Needed, 100 a year: something that holds a robot's battery down and lets a dealer take it out through the rear.

- Battery: 190 mm long fore and aft, 160 wide, 94 high, 6.2 kg. Its top and bottom edges have 2 mm chamfers.
- It stands on a 2 mm tray, open at front and rear, on the robot's floor. The tray runs on 30 mm beyond each end of the battery.
- Datum: floor under the battery's middle, x to the rear. M4 threads in the floor, under clearance holes in the tray, at x ±110, y ±10.
- Once the robot is built, only the two rear threads can be reached with a tool. The front ones are out of reach behind the battery.
- Ceiling 114 mm above the floor.
- The robot brakes at 2.5 m/s² and crosses sills; the battery must not lift or slide.
- Dry, indoors.

The front fixing cannot be reached, so it has to hook. I bend a 40 mm wide strap from 2 mm aluminium 5052-H32, lengthwise over the battery, with feet that end 30 mm beyond it.

The rear foot has two plain 4.5 mm holes for M4 screws. The front foot has two keyholes: a 9 mm hole, which passes the 8.5 mm head of a shoulder screw, runs into a 5.8 mm slot for its 5.5 mm shank. The shoulder screws stay in the floor. With the rear screws out, the strap moves 7 mm to the rear, comes free and leaves with the battery.

The strap rests on the battery's top and stands 0.5 mm clear of each end. Braking pushes with 6.2 × 2.5 = 16 N, which the upright legs take. Its top is 98 mm above the floor, 16 mm below the ceiling. Four bends with a 2 mm inside radius complete it, and tumbling takes the burrs off.

The part in CadQuery (millimetres):

```python
"""Battery strap. Keyholes hook its front foot under two shoulder screws. With the two rear screws out, battery and strap slide out."""

import cadquery as cq

CLEAR = {2.5: 2.7, 3: 3.4, 4: 4.5, 5: 5.5, 6: 6.6}
STRAP_PIN = dict(thread=4, length=6, d=5.5, shoulder=2.5, head=8.5, high=2.4)
BATTERY = (190, 160, 94)
SHEET = 2
STRAP_FOOT = 30
STRAP_WIDTH = 40
STRAP_SPAN = 220
KEYHOLE = 7


def corners(dx, dy, x=0.0, y=0.0):
    """The four points of a dx by dy pattern about x, y."""
    return [(x + i * dx / 2, y + k * dy / 2) for i, k in ((1, 1), (-1, 1), (-1, -1), (1, -1))]


def mirrored(points):
    """The points (x, z) on the other side of the strap's middle."""
    return [(-x, z) for x, z in points]


STRAP_HOLES = corners(STRAP_SPAN, STRAP_WIDTH / 2)
STRAP_SCREWS, STRAP_PINS = STRAP_HOLES[::3], STRAP_HOLES[1:3]
STRAP_END = BATTERY[0] / 2 + STRAP_FOOT
STRAP_INNER = BATTERY[0] / 2 + 0.5
STRAP_OUTER = STRAP_INNER + SHEET

# right half of the lower and upper faces, as (x, z)
UNDER = [(STRAP_END, SHEET), (STRAP_INNER, SHEET), (STRAP_INNER, BATTERY[2] + SHEET)]
OVER = [(STRAP_END, 2 * SHEET), (STRAP_OUTER, 2 * SHEET), (STRAP_OUTER, BATTERY[2] + 2 * SHEET)]


def at_bend(edge):
    return abs(edge.Center().x) < STRAP_OUTER + SHEET / 2


# the inside radius of each bend is one thickness
strap = (
    cq.Workplane("XZ")
    .polyline(UNDER + mirrored(UNDER[::-1]) + mirrored(OVER) + OVER[::-1])
    .close()
    .extrude(STRAP_WIDTH / 2, both=True)
)
strap = strap.edges("|Y exc (<Z or >Z)").filter(at_bend).fillet(SHEET)
strap = strap.edges("|Y and (<Z or >Z)").filter(at_bend).fillet(2 * SHEET)

screw_holes = cq.Workplane("XY").pushPoints(STRAP_SCREWS).circle(CLEAR[4] / 2).extrude(2 * SHEET)

slot_width = STRAP_PIN["d"] + 0.3
slots = (
    cq.Workplane("XY")
    .pushPoints([(x - KEYHOLE / 2, y) for x, y in STRAP_PINS])
    .slot2D(KEYHOLE + slot_width, slot_width)
    .extrude(2 * SHEET)
)
head_holes = (
    cq.Workplane("XY")
    .pushPoints([(x - KEYHOLE, y) for x, y in STRAP_PINS])
    .circle((STRAP_PIN["head"] + 0.5) / 2)
    .extrude(2 * SHEET)
)

result = strap.cut(screw_holes).cut(slots).cut(head_holes)
```
